- Follows a groove in a tape drive's cam gear and turns the shaft that threads the tape.
- Datum: the shaft's axis, and the cam gear's top face for heights.
- Groove: 3.2 mm wide, 2.0 mm deep, followed 32 mm from the shaft. It swings the lever 15.9 degrees.
- Shaft end: 5.8 mm across with two flats 4.2 mm apart, from 2.5 mm below the datum to 1.7 mm above it, with an M2 thread in its end. These sizes are at its foot; from there it tapers 0.6 degrees a side. The flats point along the lever; play and twist under load lose 0.5 degrees, which has to be made up.
- At the end of the swing, the cam gear's hub has its centre 8.0 mm to one side of the lever's centre line. It is 6.8 mm across and 0.75 mm high, with a 5.6 mm screw head above it.
- If the mechanism jams, the groove can press sideways with an estimated 40 N.
- Needed: 50,000 a year.

A jam is the hard case, so stiffness matters more than low friction. The lever is moulded in PBT-GF30, 3 mm thick, with ribs 1 mm high on top.

Its follower is a 3 mm pin moulded on. It enters the groove 1.8 mm and stays 0.2 mm off the bottom. With 40 N at 1.1 mm from the lever, the pin sees 44/2.65 = 17 MPa. At the hub, 40 x 32 = 1,280 Nmm on a section 3 x 8.8 mm gives 33 MPa.

A 9 mm hub reaches down round the shaft's flats. Its keyed hole is 0.05 mm tight and slightly tapered, so it presses on without play, and an M2 screw holds it. The hole is turned 0.5 degrees to make up the lost motion.

Toward the cam gear's hub, the edge is only 3.7 mm from the centre line, which leaves about 0.9 mm to the hub.

The part in FreeCAD (millimetres):

```python
"""Cam lever. Along x from the shaft's axis; the cam gear's top face is at z = 22.5."""

from math import radians, sin, tan

import FreeCAD as App
import Part
from FreeCAD import Vector

PIN = 3
CAM_FACE = (19.3, 22.5)
LEVER_L = 32

LEVER_Z, KEY_Z = (CAM_FACE[1] + 0.2, CAM_FACE[1] + 3.2), (20, 24.2)
KEY_D, KEY_FLATS, KEY_SET = 5.8, 4.2, 0.5  # the socket's flats are turned by the play and twist under load, in degrees
TIGHT = 0.05
RIB = 1.4

Z_AXIS = Vector(0, 0, 1)


def prism(curves, height):
    wire = Part.Wire([curve.toShape() for curve in curves])
    return Part.Face(wire).extrude(Vector(0, 0, height))


def rounded_outline(points, radius):
    """Closed outline through the points, with an arc at every corner."""
    arcs = []
    for i, corner in enumerate(points):
        to_last = (points[i - 1] - corner).normalize()
        to_next = (points[(i + 1) % len(points)] - corner).normalize()
        inward = (to_last + to_next).normalize()
        half = to_last.getAngle(to_next) / 2
        setback = radius / tan(half)
        arcs.append((
            corner + to_last * setback,
            corner + inward * (radius / sin(half) - radius),
            corner + to_next * setback,
        ))
    curves = []
    for i, arc in enumerate(arcs):
        curves.append(Part.Arc(*arc))
        curves.append(Part.LineSegment(arc[2], arcs[(i + 1) % len(arcs)][0]))
    return curves


# Lever plate with rounded corners
corners = [(0, -4.4), (28, -3.7), (42, -3.7), (42, 6), (29, 6), (26, 4.6), (0, 4.4)]
outline = rounded_outline([Vector(x, y, LEVER_Z[0]) for x, y in corners], 1)
plate = prism(outline, LEVER_Z[1] - LEVER_Z[0])

# Hub and cam pin
hub = Part.makeCylinder(9 / 2, LEVER_Z[1] - KEY_Z[0], Vector(0, 0, KEY_Z[0]))
pin_z = CAM_FACE[1] - 1.8
pin = Part.makeCylinder(PIN / 2, LEVER_Z[0] - pin_z, Vector(LEVER_L, 0, pin_z))

# Ribs on top: one along the lever, two across it
top = LEVER_Z[1]
a = Vector(35, -RIB / 2, top)
b = Vector(35, RIB / 2, top)
c = Vector(6, RIB / 2, top)
d = Vector(6, -RIB / 2, top)
long_rib = prism(
    [
        Part.LineSegment(a, b),
        Part.LineSegment(b, c),
        Part.Arc(c, Vector(6 - RIB / 2, 0, top), d),
        Part.LineSegment(d, a),
    ],
    1,
)
cross_ribs = []
for x in (35, 40.5):
    a = Vector(x + RIB / 2, -2.4, top)
    b = Vector(x + RIB / 2, 4.5, top)
    c = Vector(x - RIB / 2, 4.5, top)
    d = Vector(x - RIB / 2, -2.4, top)
    cross_ribs.append(prism(
        [
            Part.LineSegment(a, b),
            Part.Arc(b, Vector(x, 4.5 + RIB / 2, top), c),
            Part.LineSegment(c, d),
            Part.Arc(d, Vector(x, -2.4 - RIB / 2, top), a),
        ],
        1,
    ))

# Drafted key socket with two flats
key_r = (KEY_D - TIGHT) / 2
key_y = (KEY_FLATS - TIGHT) / 2
key_h = KEY_Z[1] - KEY_Z[0]
draft = key_h * tan(radians(0.6))
key_round = Part.makeCone(key_r, key_r - draft, key_h, Vector(0, 0, KEY_Z[0]))
key_round = key_round.rotated(Vector(0, 0, 0), Z_AXIS, 90)  # puts the cone's seam under a flat
flats = Part.Face(Part.makePolygon([
    Vector(-KEY_D, -key_y, KEY_Z[0]),
    Vector(-KEY_D, key_y, KEY_Z[0]),
    Vector(-KEY_D, key_y - draft, KEY_Z[1]),
    Vector(-KEY_D, -key_y + draft, KEY_Z[1]),
    Vector(-KEY_D, -key_y, KEY_Z[0]),
])).extrude(Vector(2 * KEY_D, 0, 0))
key = key_round.common(flats).rotated(Vector(0, 0, 0), Z_AXIS, KEY_SET)
screw_hole = Part.makeCylinder(2.4 / 2, LEVER_Z[1] - KEY_Z[0], Vector(0, 0, KEY_Z[0]))

result = (
    plate.multiFuse([hub, pin] + cross_ribs + [long_rib])
    .cut(key)
    .cut(screw_hole)
    .removeSplitter()
)
Part.show(result)
```
